The last piece that paste touches before the jar: it holds a shut-off seat in place and leads the product down through the jar's opening.

Datum: the lower end face of the nozzle body, z up.
- Body: M28 x 1.5 outside thread from z 0 to 10, and a shoulder at z 13.
- Seat: PTFE ring, 26.3 mm across and 5 mm thick, with an 8 mm bore. It lies against the body's end and must be held tight.
- Jar openings go down to 12 mm; the spout should reach at least 25 mm inside.
- Honey of 10 Pa·s, at 2.3 bar: 100 mL within 8 s.
- It comes off for washing with a spanner.
- Yearly need: 300.

The spout is a compromise between a narrow opening and thick honey. Outside it is 8 mm, which leaves 2 mm all round in a 12 mm opening, and it stands out 34 mm. Inside it is 6 mm for a length of 38 mm. The flow is π x 0.003⁴ x 230,000 / (8 x 10 x 0.038) = 19 mL/s, so 100 mL takes a little over 5 s. A 5 mm bore would take nearly 11 s.

Above the spout the bore opens to 11 mm, to keep the narrow part short.

The top is a 35 mm cap with the M28 x 1.5 thread. Its floor lies at z −5, directly under the seat, and its rim stops 1 mm below the body's shoulder, so tightening always presses on the seat. A hexagon 20 mm across flats takes the spanner.

I turn it from 316 bar, mill the hexagon and polish it.

The model, in CadQuery:

```python
"""Nozzle tip. Here z = 0 lies 40 mm above the brief's datum, so the body's lower end is at z = -40."""

from math import cos, radians
import cadquery as cq

NOZZLE_END = -40
TIP_THREAD = 28
TIP_PITCH = 1.5
SEAT_T = 5
TIP_BORE = 11
SPOUT_BORE = 6
TIP_D, TIP_TOP, TIP_CONE, TIP_NECK_D, TIP_HEX, TIP_AF, SPOUT_D, SPOUT_END = 35, -28, (-47, -53), 17, (-56, -72), 20, 8, -106

TIP_FLOOR, TIP_THROAT = NOZZLE_END - SEAT_T, TIP_HEX[1] + 4
TIP_TAPPED, TIP_CORNERS = NOZZLE_END - 2.5, TIP_AF / cos(radians(30))

tip = (
    cq.Workplane("XZ")
    .polyline([
        (0, TIP_TOP),
        (TIP_D / 2 - 1, TIP_TOP),
        (TIP_D / 2, TIP_TOP - 1),
        (TIP_D / 2, TIP_CONE[0]),
        (TIP_CORNERS / 2, TIP_CONE[1]),
        (0, TIP_CONE[1]),
    ])
    .close()
    .revolve(360, (0, 0, 0), (0, 1, 0))
    .faces("<Z").workplane().circle(TIP_NECK_D / 2).extrude(TIP_CONE[1] - TIP_HEX[0])
    .faces("<Z").workplane().polygon(6, TIP_CORNERS).extrude(TIP_HEX[0] - TIP_HEX[1])
    .faces("<Z").workplane().circle(SPOUT_D / 2).extrude(TIP_HEX[1] - SPOUT_END)
    .faces(">Z").workplane().hole(SPOUT_BORE)
    .faces(">Z").workplane().hole(TIP_BORE, TIP_TOP - TIP_THROAT)
    .faces(">Z").workplane().hole(TIP_THREAD - TIP_PITCH, TIP_TOP - TIP_FLOOR)
    .faces(">Z").workplane().hole(TIP_THREAD, TIP_TOP - TIP_TAPPED)
)

result = tip
```
